A flat outrunner needs a disc that joins its magnet ring to a 5 mm steel shaft, passes 1.4 N m at up to 3,360 rpm and fits between the winding and the rear cover. Heights are from the disc's rear face: the shaft, whose surface is the stubs of 12 gear teeth with roots at 4.2 mm, enters from 1.5 mm up, and a 5 x 7 mm shim lies on the disc's hub at 5.4 mm, inside a 9 mm bore that turns at another speed and begins at 4.6 mm. A screw with a 7.5 mm collar clamps the disc from behind, 1 mm deep; the steel ring is 64.5 mm inside and 67 mm outside with its lower end at 1.6 mm, its magnets start at 4.2 mm, coil ends reach down to 3.2 mm between 23 and 29 mm radius, and fixed parts lie 0.5 mm below; 3,000 a year.

Low inertia makes the joint easy to push by hand, so the disc is 7075-T6 with a web of only 1.5 mm. That also leaves 1.7 mm under the coil ends. Six 16 mm holes take out more mass and let air through, with 3.5 mm of metal between them.

The shaft already has tooth stubs, so I broach the hub to match and press it on, 0.02 mm tight over the tips. Twelve teeth over 3.9 mm share 1.4 N m at about 37 MPa, which aluminium bears. An 8.4 mm nose carries the shim and runs in the 9 mm bore with 0.3 mm of gap.

At the rim a register 64.44 mm across centres the steel ring and leaves 0.03 mm for adhesive. Its top, at 4.2 mm, is the stop that the magnets stand on. The screw's collar sits in a recess of 7.6 mm.

The model, in FreeCAD:

```python
"""Rotor plate."""

from math import acos, cos, degrees, pi, radians, sin, tan
import FreeCAD as App
import Part
from FreeCAD import Vector

LEAD_IN = 0.3  # chamfer on spigots, seats and tapped mouths
EDGE = 0.2  # broken edges
MAIN_W = 4
SMALL_BORE = 5
SMALL_W = 4
JOURNAL_D = SMALL_BORE - 0.005
REAR_T = 5
RING_H = 17
HUB_RECESS_H = 1.7
REAR_FLOOR = 1.5
CAP_STANDS = 10.5
MODULE, PRESSURE_ANGLE, THINNING = 0.4, 20, 0.012
SUN_TEETH = 12
SUN_SHIFT = 0.5
PLANET_W = 7
PLANET_PLAY = 0.1
WASHER_T = 0.3
GEAR_ROOM = PLANET_W + 2 * (WASHER_T + PLANET_PLAY)
SHIM_T = 0.2
SPLINE_PILOT_D, SPLINE_PRESS = 4.3, 0.02
MAIN_PROUD = 1.5
ROTOR_D = 67
ROTOR_BORE = 64.5
ROTOR_PLAY = 0.06
ROTOR_GAP, PLATE_RIM_H, PLATE_H = 2.3, 1.6, 4.2  # the gap lies between the plate and the rear cover's floor
WEB_T, DISH_D, DISH_BOSS_D, DISH_CORNER, NOSE_D = 1.5, 61.8, 12, 1, 8.4
VENTS, VENT_D, VENT_PCD = 6, 16, 39
COLLAR_D = 7.5
COLLAR_PLAY = 0.1
COLLAR_SUNK = 1
Z_REAR = CAP_STANDS
Z_RING = Z_REAR + REAR_T
Z_FRONT = Z_RING + RING_H
Z_HUB_TOP = Z_FRONT + HUB_RECESS_H
Z_FLANGE = Z_HUB_TOP + MAIN_PROUD - MAIN_W
Z_GEARS = Z_FLANGE - GEAR_ROOM
Z_PLATE = Z_REAR + REAR_FLOOR + ROTOR_GAP
Z_SHIM = Z_GEARS - SMALL_W - SHIM_T
NOSE_H = Z_SHIM - Z_PLATE
UP = Vector(0, 0, 1)


def polar(r, angle):
    return Vector(r * cos(radians(angle)), r * sin(radians(angle)), 0)


def profile(*corners):
    """The outline of a turned piece in the XZ plane, from corners (diameter, z) or (diameter, z, chamfer)."""
    places, outline = [Vector(c[0] / 2, 0, c[1]) for c in corners], []
    for k, corner in enumerate(corners):
        here, sides = places[k], (places[k - 1], places[(k + 1) % len(places)])
        outline += [here + (side - here).normalize() * corner[2] for side in sides] if len(corner) == 3 else [here]
    return outline


def half_section(outline):
    return Part.Face(Part.makePolygon(outline + outline[:1]))


def half_tooth(teeth, shift, thinning, r):
    """Half the angle that an involute tooth covers at radius r; under the base circle its flank is radial."""
    pressure = radians(PRESSURE_ANGLE)
    roll = acos(min(1, MODULE * teeth / 2 * cos(pressure) / r))
    thickness = MODULE * (pi / 2 + 2 * shift * tan(pressure)) - thinning
    return degrees(thickness / (MODULE * teeth) + tan(pressure) - pressure - tan(roll) + roll)


def flank(teeth, shift, thinning, root_d, tip_d):
    """(radius, half angle) at five places from root to tip."""
    radii = [(root_d + (tip_d - root_d) * k / 4) / 2 for k in range(5)]
    return [(r, half_tooth(teeth, shift, thinning, r)) for r in radii]


def spline(points):
    curve = Part.BSplineCurve()
    curve.interpolate(points)
    return curve.toShape()


def arc(r, start, end):
    return Part.Arc(polar(r, start), polar(r, (start + end) / 2), polar(r, end)).toShape()


def gear_outline(teeth, side):
    """A spur gear with a tooth on +x."""
    pitch, (root, at_root), (tip, at_tip) = 360 / teeth, side[0], side[-1]
    tooth = [
        spline([polar(r, -half) for r, half in side]),
        arc(tip, -at_tip, at_tip),
        spline([polar(r, half) for r, half in side[::-1]]),
        arc(root, at_root, pitch - at_root),
    ]
    return Part.Face(Part.Wire([edge.rotated(Vector(), UP, pitch * k) for k in range(teeth) for edge in tooth]))


SPLINE_FLANK = flank(SUN_TEETH, SUN_SHIFT, THINNING, SPLINE_PILOT_D, JOURNAL_D - SPLINE_PRESS)
PLATE_PROFILE = profile(
    (COLLAR_D + COLLAR_PLAY, 0, LEAD_IN), (ROTOR_D, 0, LEAD_IN), (ROTOR_D, PLATE_RIM_H),
    (ROTOR_BORE - ROTOR_PLAY, PLATE_RIM_H), (ROTOR_BORE - ROTOR_PLAY, PLATE_H, LEAD_IN), (NOSE_D, PLATE_H), (NOSE_D, NOSE_H, LEAD_IN),
    (SPLINE_PILOT_D - EDGE, NOSE_H), (SPLINE_PILOT_D - EDGE, COLLAR_SUNK), (COLLAR_D + COLLAR_PLAY, COLLAR_SUNK))

plate = half_section(PLATE_PROFILE).revolve(Vector(), UP, 360)

# Dished for the coil ends, and pierced for air and low inertia
floor = Vector(0, 0, WEB_T)
dish = Part.makeCylinder(DISH_D / 2, PLATE_H, floor).cut(Part.makeCylinder(DISH_BOSS_D / 2, PLATE_H, floor))
dish = dish.makeFillet(DISH_CORNER, [e for e in dish.Edges if abs(e.CenterOfMass.z - WEB_T) < 1e-4])
plate = plate.cut(dish)
for k in range(VENTS):
    plate = plate.cut(Part.makeCylinder(VENT_D / 2, PLATE_H, polar(VENT_PCD / 2, 360 / VENTS * k)))

# The spline is pressed on the stubs of the sun's teeth
plate = plate.cut(gear_outline(SUN_TEETH, SPLINE_FLANK).extrude(UP * (2 * NOSE_H)))

result = plate
Part.show(result)
```
